The travel gearbox of a pallet shuttle drives a chain. This part carries the gearbox and lets the fitter tension the chain. Datum: top of a flat seat, 40 mm wide and 130 mm long, with two M10 threads on its centre line, 90 mm apart along the shuttle.

- Output axis: across the shuttle, 59 mm above the seat and 54.5 mm behind the rear thread.
- Gearbox flange: face 34 mm inboard of the thread line, 100 mm square, pilot 60 mm, four M8 threads on a 100 mm circle. The gearbox lies inboard of that face.
- The sprocket begins 7 mm outboard of the flange face.
- Chain pull: up to 3.0 kN, rearward and 20° upward.
- Adjustment: at least 4 mm each way along the shuttle.
- Drive unit: 10 kg.
- A side wall stands 25 mm outboard of the thread line.
- A welded bearing seat stands 4.5 mm behind the gearbox's body.
- 400 a year, for cold stores.

An angle with one bend does it: a foot on the seat and an upright leg against the gearbox flange. The chain pulls along the leg's plane, where a plate is stiff, so I leave out a gusset. The twist from the sprocket's overhang is to be tested.

The sprocket leaves 7 mm for the leg. I take 6 mm S235, which keeps 1 mm free. The leg has a 60.3 mm bore for the pilot and four 9 mm holes. It rises 109 mm round the gearbox and falls to 40 mm at the front, clear of the gearbox.

The foot is 54 mm wide and ends 5 mm short of the side wall. Its two slots are 11 x 22 mm, which gives 6 mm of adjustment forward. Rearward the gearbox meets the bearing seat after 4.5 mm, which is still more than the 4 mm asked. The horizontal pull of 2.8 kN is held by friction under the two M10 screws.

The blank is laser-cut, with its bore and slots, and bent to an 8 mm inside radius. The four screw holes are drilled after bending, in a jig centred on the bore: the lower two begin 5 mm above the bend, which would pull them oval. Zinc plating follows.

The model, in build123d:

```python
"""Motor bracket. x runs outboard and y rearward from the shuttle's middle, and z up from the underside of its floor. The seat's top is at z = 19, its threads at x = 406, y = -20 and 70."""

from math import asin, cos, degrees, radians, sin, sqrt
from build123d import *

SHELL = 4  # the shuttle's floor, under the seat
RUN_Z = 105
WHEEL_D = 100
WHEEL_Z = RUN_Z + WHEEL_D / 2
PITCH = 12.7
ARM, MOTOR_CHAIN = 7 * PITCH, 11 * PITCH
PIVOT_Y = 256
PIVOT_Z = 125
ARM_ANGLE = degrees(asin((WHEEL_Z - PIVOT_Z) / ARM))
MOTOR_Y, MOTOR_Z = PIVOT_Y - MOTOR_CHAIN * cos(radians(ARM_ANGLE)), PIVOT_Z - MOTOR_CHAIN * sin(radians(ARM_ANGLE))
GEARBOX_X = 372
GEARBOX_PILOT = 60
GEARBOX_PCD = 100
MOTOR_BRACKET_T, MOTOR_SEAT, MOTOR_SEAT_X, MOTOR_SCREW_Y = 6, (40, 130, 15), 406, (-20, 70)
MOTOR_SEAT_Y = sum(MOTOR_SCREW_Y) / 2
SERVO_PCD = 90
CLEAR = {3: 3.4, 4: 4.5, 5: 5.5, 6: 6.6, 8: 9, 10: 11, 12: 13.5}  # ISO 273


def outline(points):
    """A closed outline; a third number rounds that corner."""
    with BuildSketch() as sketch:
        with BuildLine():
            Polyline([p[:2] for p in points], close=True)
        make_face()
        for p in points:
            if len(p) > 2:
                fillet(sketch.vertices().sort_by_distance((*p[:2], 0))[0], p[2])
    return sketch.sketch


def folded(line, thickness, radius):
    """The section of a bent sheet that lies to the left of the line."""
    points = [Vector(*p) for p in line]
    lefts = [Vector(0, 0, 1).cross((b - a).normalized()) for a, b in zip(points, points[1:])]
    near, far = [], []
    for point, a, b in zip(points, lefts[:1] + lefts, lefts + lefts[-1:]):
        other, turn = point + (a + b) * (thickness / (1 + a.dot(b))), a.cross(b).Z
        radii = [(), ()] if abs(turn) < 1e-6 else [(radius + thickness,), (radius,)][::1 if turn > 0 else -1]
        near.append((point.X, point.Y, *radii[0]))
        far.append((other.X, other.Y, *radii[1]))
    return outline(near + far[::-1])


def slots(size, at=((0, 0),)):
    with BuildSketch() as sketch:
        with Locations(*at):
            SlotOverall(max(size), min(size), rotation=0 if size[0] > size[1] else 90)
    return sketch.sketch


def circles(d, at=((0, 0),)):
    with BuildSketch() as sketch:
        with Locations(*at):
            Circle(d / 2)
    return sketch.sketch


def raised(sketch, low, high, plane=Plane.XY, mode=Mode.ADD):
    extrude(plane.offset(low) * sketch, high - low, dir=plane.z_dir, mode=mode)


def cut(sketch, low, high, plane=Plane.XY):
    raised(sketch, low, high, plane, Mode.SUBTRACT)


def square(pitch):
    return [(x * pitch / 2, y * pitch / 2) for x, y in ((1, 1), (-1, 1), (-1, -1), (1, -1))]


def shifted(points, by):
    return [(x + by[0], y + by[1]) for x, y in points]


SERVO_SCREWS, GEARBOX_SCREWS = (square(pcd / sqrt(2)) for pcd in (SERVO_PCD, GEARBOX_PCD))

foot, leg = SHELL + MOTOR_SEAT[2], (GEARBOX_X, GEARBOX_X + MOTOR_BRACKET_T, Plane.YZ)
front, back, top, toe = MOTOR_SEAT_Y - MOTOR_SEAT[1] / 2, MOTOR_Y + 50, MOTOR_Z + 50, MOTOR_SEAT_X + MOTOR_SEAT[0] / 2
with BuildPart() as part:
    raised(folded([(GEARBOX_X, top), (GEARBOX_X, foot), (toe, foot)], MOTOR_BRACKET_T, 8), -back, -front, Plane.XZ)
    side = [(front, foot), (back, foot), (back, top, 8), (MOTOR_Y - 50, top, 20), (front, foot + 40, 20)]
    raised(outline(side), GEARBOX_X, toe, Plane.YZ, Mode.INTERSECT)
    cut(circles(GEARBOX_PILOT + 0.3, [(MOTOR_Y, MOTOR_Z)]), *leg)
    cut(circles(CLEAR[8], shifted(GEARBOX_SCREWS, (MOTOR_Y, MOTOR_Z))), *leg)
    cut(slots((CLEAR[10], 22), [(MOTOR_SEAT_X, y) for y in MOTOR_SCREW_Y]), foot, foot + MOTOR_BRACKET_T)  # to tension the chain

result = part.part
```
